- Catches leaves, clods and lost foil seals when a 16 L spray tank is filled. A finer strainer follows at the outlet.
- Datum: the ledge at the bottom of the filler neck.
- Above the ledge: neck bore 91 mm, rim 24.4 mm up. The cap's flat gasket lies on the rim and reaches in to 86 mm diameter.
- Below the ledge: an 85 mm mouth, with at least 50 mm of free depth.
- The neck leans 30°.
- Lifted out by hand for rinsing; must not float out or stop the cap from sealing.
- Crop chemicals; 10,000 a year.

The strainer is a basket that hangs on the neck's ledge. Polypropylene stands up to spray chemicals, and a two-plate mould makes basket and slots in one shot.

The basket is 84 mm across at the mouth, which leaves 0.5 mm all round, and narrows to 78 mm at its floor, 40 mm down. The taper lets it leave both mould and mouth easily. A 90 mm flange rests on the ledge.

From there a collar rises 23.8 mm, to 0.6 mm below the neck's rim. The gasket can seal on the rim, yet it covers the collar and keeps the basket from floating out. But it gives fingers nothing to hold: only 1 mm is free outside its top edge, and its inside is smooth and widens upward. The basket is therefore lifted out by an upright grip tab on the floor's middle rib, 30 mm wide and 38 mm high, which brings it level with the ledge. Thumb and fingers have over 35 mm on either side of it. It is 2.8 mm thick at its foot, just clear of the slots, and 1.8 mm at its top. The mould's core forms it without a slide.

The floor has 16 slots, 1.6 mm wide, with a 3 mm rib across their middle. Their open area is about 13.5 cm². Walls are about 1.6 mm; the collar's goes from 1.5 mm at its top to 2.3 mm at its foot. Filling speed with the neck leaning is to be tested.

The part in build123d (millimetres):

```python
"""Filler strainer. Hangs in the tank's mouth, inside the cap's seal."""

import math
from build123d import *

DRAFT = 1.5
NECK_H = 22
NECK_LIP = 2.4
NECK_BORE = 91
MOUTH_D = 85
ADD = Mode.ADD
CUT = Mode.SUBTRACT


def tan(degrees):
    return math.tan(math.radians(degrees))


def rect(x0, x1, y0, y1):
    return [(x0, y0), (x1, y0), (x1, y1), (x0, y1)]


def outline(corners, r=0, inset=0, z=0, on=Plane.XY, sides=None):
    """A sketch: a polygon with corners of radius r, set in by inset all round and by sides[k] more after corner k."""
    count, points = len(corners), [Vector(*c[:2]) for c in corners]
    hand = math.copysign(1, sum(points[k - 1].cross(points[k]).Z for k in range(count)))
    ways = [(points[(k + 1) % count] - points[k]).normalized() for k in range(count)]
    starts = [p + Vector(-w.Y, w.X) * hand * (inset + (sides[k] if sides else 0)) for k, (p, w) in enumerate(zip(points, ways))]
    arcs = []
    for k in range(count):
        a, b = ways[k - 1], ways[k]
        corner = starts[k - 1] + a * ((starts[k] - starts[k - 1]).cross(b).Z / a.cross(b).Z)
        radius = corners[k][2] if len(corners[k]) > 2 else r
        radius = radius and max(radius - inset * math.copysign(1, a.cross(b).Z * hand), 0.5)
        half = math.radians(a.get_angle(b)) / 2
        arcs.append((corner - a * radius * math.tan(half), corner + (b - a).normalized() * radius * (1 / math.cos(half) - 1), corner + b * radius * math.tan(half)))
    edges = []
    for k, arc in enumerate(arcs):
        edges += [Edge.make_three_point_arc(*arc)] if (arc[2] - arc[0]).length > 0 else []
        edges.append(Edge.make_line(arc[2], arcs[(k + 1) % count][0]))
    return on.offset(z).location * Face(Wire(edges))


def prism(corners, r, z0, z1, inset=0, draft=DRAFT, on=Plane.XY, mode=ADD):
    """An extrusion from z0 to z1 that narrows by its draft."""
    if not draft:
        return extrude(outline(corners, r, inset, z0, on), z1 - z0, dir=on.z_dir, mode=mode)
    return loft([outline(corners, r, inset, z0, on), outline(corners, r, inset + abs(z1 - z0) * tan(draft), z1, on)], ruled=True, mode=mode)


def block(x0, x1, y0, y1, z0, z1, r=0, on=Plane.XY, mode=ADD):
    return prism(rect(x0, x1, y0, y1), r, z0, z1, draft=0, on=on, mode=mode)


def turned(profile, spots=((0, 0),), on=Plane.XY, mode=ADD):
    """A profile of (diameter, z) revolved about the plane's normal at each spot."""
    section = Face(Wire.make_polygon([(d / 2, 0, z) for d, z in profile]))
    solid = Solid.revolve(section, 360, Axis.Z)
    return BasePartObject(Part([on.location * Pos(*spot) * solid for spot in spots]), mode=mode)


top = NECK_H + NECK_LIP - 0.6
with BuildPart() as basket:
    turned([(0, -40), (78, -40), (MOUTH_D - 1, 0), (NECK_BORE - 1, 0), (NECK_BORE - 2, top), (NECK_BORE - 5, top), (NECK_BORE - 5.6, 2), (MOUTH_D - 4, 2), (75, -38.4), (0, -38.4)])
    for x in range(-30, 31, 4):
        half = math.sqrt(34**2 - x**2)
        block(x - 0.8, x + 0.8, -half, half, -41, -38, mode=CUT)
    block(-35, 35, -1.5, 1.5, -40, -38.4)
    prism(rect(-15, 15, -1.4, 1.4), 0, -39, 0, draft=0.75)  # grip tab, up to the ledge

result = basket.part
```
